- Carries the bending of a drone's detachable wing into its fixed stub. The crew slides the wing on and off by hand, also at −20 °C.
- Measured along the wing from the aircraft's centre:
  - stub: two bronze bushes with a bore of 30.00, at 288 to 304 and 568 to 584;
  - wing: inner rib with its doubler at 585 to 594, second rib at 865 to 871. The piece is bonded into these.
- Worst bending: about 480 N m at the seam, 585 out, in a 6 g gust case.
- The stub's tube is free inside as far as 200.
- The wing's angle is held by a separate pin.
- 120 a year. Price matters more than the last 100 g.

480 N m at the seam sets the section, and the bushes fix the outside at 30. A 7075-T6 tube with a 2 mm wall, ground to 29.95, has a section modulus of 1,139 mm³ and sees 421 MPa, against a yield of about 455. With 1.5 mm it would see 536 and yield. A wound carbon tube would be lighter, but this one is cut from bought stock.

It is 593 long, from 285 to 878, so it passes both bushes and the second rib by a few millimetres. The bushes stand 280 apart, which keeps the inner one's force near 480 / 0.28 = 1.7 kN.

Only the 300 that enter the stub are ground, centreless. The 0.05 of play lets the wing slide on without wobble. A short taper leads the end into the bushes. The bonded half keeps its drawn surface.

The model, in CadQuery:

```python
"""Joiner. Z runs outboard along the wing from the inner end, which lies 285 from the aircraft's centre."""

import cadquery as cq

LEAD_IN = 0.5  # sets the depth of the inner end's taper
SEAM = 585
JOINER = (30, 2)
WING_PLAY = 0.05
JOINER_IN = 285
JOINER_OUT = 878


def turn(profile):
    """Revolves a closed profile of (radius, z) about Z."""
    return cq.Workplane("XZ").polyline(profile).close().revolve(360, (0, 0), (0, 1))


def ground_profile(size, u0):
    """What enters the stub is ground centreless, and has a lead-in."""
    ground = (size[0] - WING_PLAY) / 2
    return [(size[0] / 2 - LEAD_IN + 0.05, 0), (ground, 2), (ground, SEAM - u0)]


size = JOINER
u0 = JOINER_IN
u1 = JOINER_OUT

r = size[0] / 2
result = turn([(r - size[1], 0), *ground_profile(size, u0), (r, SEAM - u0), (r, u1 - u0), (r - size[1], u1 - u0)])
```
